The rear end of a 42 mm square stepper motor needs a part that closes it, holds its bearing and carries the encoder; Z runs back from the stator, whose corners lie on a 50 mm circle. It holds a 5 x 16 x 5 mm bearing at Z 2.5 to 7.5 against 10 N rearward and takes four M3 tie screws on a 31 mm square; windings and their board fill a 37.6 mm octagon, round a 20.6 mm hole on the axis, to Z 5.2, and a socket of 11.95 x 5 mm, 15.85 mm above the axis, is plugged from behind. The encoder board lies at Z 20, screwed at two opposite corners of a 22 mm square and located by 2 mm pins 31 mm apart, level with the axis; a 25 mm code disc turns with the shaft at Z 16 to 16.5; a cover with a 37.3 mm square opening starts at Z 10 and is screwed at the other two; a cable clamp sits 20.5 mm above the axis, with 2 mm pegs at x ±9.5, Z 7.3, and M1.6 screws at x ±13, Z 2.5; 10,000 a year.

A hollow shell with posts and a window suits die casting in A380. Bearing, board and stator must agree closely, so those seats are machined.

Four corner lips, 1 mm high on a 50.02 mm circle, centre the bell on the stator. The 16.01 mm bore lets the bearing slide, and a shoulder at Z 7.5 takes the 10 N. The room inside is a 38.6 mm octagon, 6.5 mm deep, with 3 degrees of draft.

The window is 14.2 mm wide at the stator side and still clears the socket at its narrow end. Six posts, 10 mm high, carry board and cover. Four are tapped M2.5; two are reamed for the pins from the bearing's bore, so the board follows the shaft.

A round 37 mm pilot, 1 mm high, holds the cover sideways and upward within 0.15 mm. The window cuts away the pilot's top, so downward only the cover's M2.5 screws hold it, within 0.2 mm in their 2.9 mm holes. The tie screws' heads sink 3 mm, flush with the face on which the cover stands. The top is milled flat at 20.5 mm for the clamp, with its peg holes and M1.6 threads.

The part in FreeCAD (millimetres):

```python
"""Rear bell."""

import math
import FreeCAD as App
import Part
from FreeCAD import Vector

FRAME = 42.0
FRAME_CORNER = 3.8
SCREW_SQUARE = 31.0
EDGE = 0.3
GAP = 0.1  # least room between neighbours
M25 = 2.5
M16 = 1.6
COUNTERBORE_DEPTH = 3.0
STATOR_CORNER_D = 50.0
POLES = 8
TIE_HOLE = 3.2
MOTOR_BEARING = (5.0, 16.0, 5.0, 8.5)  # 625-ZZ
BELL_SEAT_D = MOTOR_BEARING[1] + 0.01
SPACER_L = 2.2
BEARING_FROM = EDGE + SPACER_L  # from the stack's end to a bearing
BEARING_TO = BEARING_FROM + MOTOR_BEARING[2]
REAR_BELL_L = 10.0
OUTSIDE_DRAFT = 0.75
CORE_DRAFT = 3.0
BELL_LIP_H, BELL_LIP_FROM = 1.0, 15.0  # corner lips that centre a bell on the stator
REGISTER_PLAY = 0.02  # of the lips on the stack's ground corners
BELL_ROOM_W, BELL_ROOM_CORNER, CAST_FILLET = 38.6, 2.0, 0.8
BELL_ROOM_DEPTH = 6.5
BOSS_D, BOSS_FROM = 19.6, 2.0
REAR_HOLE = 12.5
REAR_BELL_EDGE = 0.6
TIE_SINK_D = 5.8
COVER_PILOT_D, COVER_PILOT_H = 37.0, 1.0
STUD_D, STUD_H, STUD_SQUARE, STUD_DRAFT, STUD_THREAD = 5.0, 10.0, 22.0, 1.5, 6.0  # posts for board and cover
DOWEL_D = 2.0
DOWEL_SPAN = 31.0
DOWEL_DEPTH = 4.5
WINDOW_W, WINDOW_FROM = 14.2, 12.3  # the motor's socket looks through the rear bell
HOOD_SEAT = 20.5  # milled flat on bell and cover, above the axis
HOOD_SCREW_X = 13.0
HOOD_SCREW_INSET = 2.5
HOOD_THREAD = 4.0
GROMMET_L = 3.6
RIB_PITCH = 3.6
SADDLE_FROM = GROMMET_L + GAP
SADDLE_PEG_X = 9.5
SADDLE_HOLE = 2.1
SADDLE_HOLE_DEPTH = 2.1
POLE_ANGLE = 360 / POLES
UP, DOWN = Vector(0, 0, 1), Vector(0, 0, -1)


def polar(radius, angle):
    return radius * math.cos(math.radians(angle)), radius * math.sin(math.radians(angle))


def ring_of(diameter, count, start=0.0):
    return [polar(diameter / 2, start + k * 360 / count) for k in range(count)]


def square_of(side):
    return [(side / 2, side / 2), (-side / 2, side / 2), (-side / 2, -side / 2), (side / 2, -side / 2)]


TIE_SPOTS = square_of(SCREW_SQUARE)
STUD_SPOTS = square_of(STUD_SQUARE)
DOWEL_SPOTS = ring_of(DOWEL_SPAN, 2)
SADDLE_PEG_SPOTS = [(side * SADDLE_PEG_X, SADDLE_FROM + RIB_PITCH) for side in (-1, 1)]


def draft(height, angle):
    """How far a drafted wall moves sideways over its height."""
    return height * math.tan(math.radians(angle))


def cut_square(width, corner, z):
    """The frame's outline: a square with its corners cut at 45 degrees."""
    h = width / 2
    k = h - corner
    points = [(h, -k), (h, k), (k, h), (-k, h), (-h, k), (-h, -k), (-k, -h), (k, -h), (h, -k)]
    return Part.makePolygon([Vector(x, y, z) for x, y in points])


def octagon(width, corner, z):
    """An outline with flats on the axes and rounded corners."""
    arcs = []
    for k in range(POLES):
        x, y = polar((width / 2 - corner) / math.cos(math.radians(POLE_ANGLE / 2)), (k + 0.5) * POLE_ANGLE)
        arcs.append(Part.makeCircle(corner, Vector(x, y, z), UP, k * POLE_ANGLE, (k + 1) * POLE_ANGLE))
    edges = []
    for k, arc in enumerate(arcs):
        following = arcs[(k + 1) % POLES]
        start = arc.valueAt(arc.LastParameter)
        end = following.valueAt(following.FirstParameter)
        edges += [arc, Part.LineSegment(start, end).toShape()]
    return Part.Wire(edges)


def turned(profile):
    """A half section of (radius, height) points, revolved about Z."""
    points = [Vector(radius, 0, height) for radius, height in profile]
    return Part.Face(Part.makePolygon(points + points[:1])).revolve(Vector(0, 0, 0), UP, 360)


def bell_lips(register):
    lips = Part.Face(cut_square(FRAME, FRAME_CORNER, -BELL_LIP_H)).extrude(Vector(0, 0, BELL_LIP_H))
    low, high = -BELL_LIP_H - 1, BELL_LIP_H + 2
    return lips.cut([
        Part.makeBox(FRAME + 2, 2 * BELL_LIP_FROM, high, Vector(-FRAME / 2 - 1, -BELL_LIP_FROM, low)),
        Part.makeBox(2 * BELL_LIP_FROM, FRAME + 2, high, Vector(-BELL_LIP_FROM, -FRAME / 2 - 1, low)),
        Part.makeCylinder(register / 2, high, Vector(0, 0, low)),
    ])


def bell_shell(length):
    """The bell's shell with its lips and room, as cast. Z = 0 lies on the stator."""
    # for the end turns, round the bearing's boss
    inset = draft(BELL_ROOM_DEPTH, CORE_DRAFT)
    room = Part.makeLoft([
        octagon(BELL_ROOM_W, BELL_ROOM_CORNER, 0),
        octagon(BELL_ROOM_W - 2 * inset, BELL_ROOM_CORNER - inset, BELL_ROOM_DEPTH),
    ], True, True)
    room = room.cut(Part.makeCone(BOSS_D / 2, BOSS_D / 2 + inset, BELL_ROOM_DEPTH, Vector(0, 0, BOSS_FROM)))
    room = room.makeFillet(CAST_FILLET, [e for e in room.Edges if abs(e.CenterOfMass.z - BELL_ROOM_DEPTH) < 1e-3])

    inset = draft(length, OUTSIDE_DRAFT)
    shell = Part.makeLoft([
        cut_square(FRAME, FRAME_CORNER, 0),
        cut_square(FRAME - 2 * inset, FRAME_CORNER - (2 - math.sqrt(2)) * inset, length),
    ], True, True)
    shell = shell.fuse(bell_lips(STATOR_CORNER_D + REGISTER_PLAY)).removeSplitter()
    return shell.cut(room).removeSplitter()


REAR_BORE = [(BELL_SEAT_D, BEARING_TO), (REAR_HOLE, REAR_BELL_L + COVER_PILOT_H)]


def bell_bore(steps):
    """A bell's bore, with a lead-in for its 625 bearing."""
    profile = [(0, BOSS_FROM), (BELL_SEAT_D / 2 + EDGE, BOSS_FROM), (BELL_SEAT_D / 2, BOSS_FROM + EDGE)]
    for (diameter, depth), (following, _) in zip(steps, [*steps[1:], (0, 0)]):
        profile += [(diameter / 2, depth), (following / 2, depth)]
    return turned(profile)


def socket_window():
    """Cored through the rear bell, flush with the top wall of its room."""
    height = REAR_BELL_L + COVER_PILOT_H
    outlines = []
    for z in (0, height):
        inset = draft(z, CORE_DRAFT)
        x = WINDOW_W / 2 - inset
        low, high = WINDOW_FROM + inset, BELL_ROOM_W / 2 - inset
        outlines.append(Part.makePolygon([
            Vector(-x, low, z), Vector(x, low, z), Vector(x, high, z), Vector(-x, high, z), Vector(-x, low, z),
        ]))
    window = Part.makeLoft(outlines, True, True)
    return window.makeFillet(CAST_FILLET, [e for e in window.Edges if e.BoundBox.ZLength > height / 2])


def rear_bell_casting():
    casting = bell_shell(REAR_BELL_L)
    rim = [e for e in casting.Edges if abs(e.CenterOfMass.z - REAR_BELL_L) < 1e-3]
    casting = casting.makeChamfer(REAR_BELL_EDGE, rim)

    pilot = Part.makeCone(
        COVER_PILOT_D / 2, COVER_PILOT_D / 2 - draft(COVER_PILOT_H, CORE_DRAFT), COVER_PILOT_H,
        Vector(0, 0, REAR_BELL_L))
    # keeps the cone's seam clear of the dowel posts
    casting = casting.fuse(pilot.rotated(Vector(0, 0, 0), UP, 90)).removeSplitter()

    studs = [
        Part.makeCone(STUD_D / 2 + draft(STUD_H, STUD_DRAFT), STUD_D / 2, STUD_H, Vector(x, y, REAR_BELL_L))
        for x, y in STUD_SPOTS + DOWEL_SPOTS
    ]
    casting = casting.fuse(studs).removeSplitter()
    feet = [
        e for e in casting.Edges
        if abs(e.CenterOfMass.z - REAR_BELL_L - COVER_PILOT_H) < 1e-3 and e.Length < 2 * math.pi * STUD_D
    ]
    casting = casting.makeFillet(CAST_FILLET, feet)
    return casting.cut(socket_window()).removeSplitter()


part = rear_bell_casting()
part = part.cut(bell_bore(REAR_BORE))

holes = []
for x, y in TIE_SPOTS:
    holes.append(Part.makeCylinder(TIE_HOLE / 2, 2 * REAR_BELL_L, Vector(x, y, REAR_BELL_L), DOWN))
    holes.append(Part.makeCylinder(
        TIE_SINK_D / 2, COUNTERBORE_DEPTH + STUD_H, Vector(x, y, REAR_BELL_L - COUNTERBORE_DEPTH)))
for x, y in STUD_SPOTS:
    holes.append(Part.makeCylinder(M25 / 2, STUD_THREAD, Vector(x, y, REAR_BELL_L + STUD_H), DOWN))
for x, y in DOWEL_SPOTS:
    top = Vector(x, y, REAR_BELL_L + STUD_H)
    holes.append(Part.makeCylinder(DOWEL_D / 2, DOWEL_DEPTH, top, DOWN))
    holes.append(Part.makeCone(DOWEL_D / 2 + EDGE, DOWEL_D / 2, EDGE, top, DOWN))
for hole in holes:
    part = part.cut(hole)

part = part.cut(Part.makeBox(
    2 * FRAME, FRAME, 3 * REAR_BELL_L, Vector(-FRAME, HOOD_SEAT, -1.5 * REAR_BELL_L)))
for x, z in SADDLE_PEG_SPOTS:
    part = part.cut(Part.makeCylinder(
        SADDLE_HOLE / 2, SADDLE_HOLE_DEPTH, Vector(x, HOOD_SEAT, z), Vector(0, -1, 0)))
for x in (-HOOD_SCREW_X, HOOD_SCREW_X):
    part = part.cut(Part.makeCylinder(
        M16 / 2, HOOD_THREAD, Vector(x, HOOD_SEAT, HOOD_SCREW_INSET), Vector(0, -1, 0)))

result = part.removeSplitter()
Part.show(result)
```
